- Slides along a bar to set an arm rest for long or short upper arms, then is clamped.
- Datum: the clamp stud's axis and the bar's inboard face.
- Bar: 30 high, 8 thick, extruded. Travel is 32 each way.
- The stud, M5 × 0.8, comes through the bar's slot and reaches 7.5 inboard of the datum face.
- On the bar's outboard side a 12 mm collar and two fixed 6 mm posts stand on its middle line, and the carriage must pass them. A fixed shell lies 7 off that side, 25 below the middle and 30 above it.
- The arm rest, 4.5 thick, bolts on inboard with M4 × 12 countersunk screws at (±18, ±9).
- Load: 65 N down, 104 forward and 63 inboard. With the arm steep, up to 61 N acts along the bar.
- Sweat and dust. 1,200 a year.

With the stud slack the rest must still not fall off, so the carriage wraps the bar in a T-slot. The slot is 30.4 × 8.4, which leaves 0.4 for the bar's tolerance. Lips 2 mm thick reach over both edges of the bar. The 25 mm mouth between them passes the collar and the posts.

Tightening the stud pulls the 8 mm web flat against the bar. That thickness gives the M5 thread its full 7.5 mm and takes 7.5 mm of each M4 screw without touching the bar.

The length is 48 mm, enough for the four screws and for guidance: 65 N × 104 mm is 6.8 N m, a couple of about 140 N at the ends. The width of 38 leaves 3.8 mm beside the slot.

It is milled from 6061-T6, with slot, outline and threads in one set-up so that they stay square to each other, then anodised against sweat.

The part in CadQuery (millimetres):

```python
"""Carriage. Its T-slot runs on the bar, and guides it while the knob is slack; the knob's stud draws it tight against the bar's inner face."""

import cadquery as cq

UP = (True, True, False)
BAR_W = 30
BAR_T = 8
STUD_D = 5
CARRIAGE_L, CARRIAGE_W, CARRIAGE_WEB, CARRIAGE_PLAY = 48, 38, 8, 0.4  # the play takes the extruded bar's tolerance
CARRIAGE_LIP, CARRIAGE_MOUTH = 2, 25  # its lips reach over the bar
SCOOP_SCREWS = [(x, y) for x in (-18, 18) for y in (-9, 9)]
CARRIAGE_SLOT = (BAR_W + CARRIAGE_PLAY, BAR_T + CARRIAGE_PLAY)
CARRIAGE_RIM = CARRIAGE_SLOT[1] + CARRIAGE_LIP

carriage = (
    cq.Workplane("XY", origin=(0, 0, -CARRIAGE_WEB))
    .box(CARRIAGE_L, CARRIAGE_W, CARRIAGE_WEB + CARRIAGE_RIM, centered=UP)
    .cut(cq.Workplane("XY").box(CARRIAGE_L, CARRIAGE_MOUTH, CARRIAGE_RIM, centered=UP))
    .cut(cq.Workplane("XY").box(CARRIAGE_L, *CARRIAGE_SLOT, centered=UP))
    .circle(STUD_D / 2)
    .cutThruAll()
    .pushPoints(SCOOP_SCREWS)
    .circle(2)
    .cutThruAll()
)

result = carriage
```
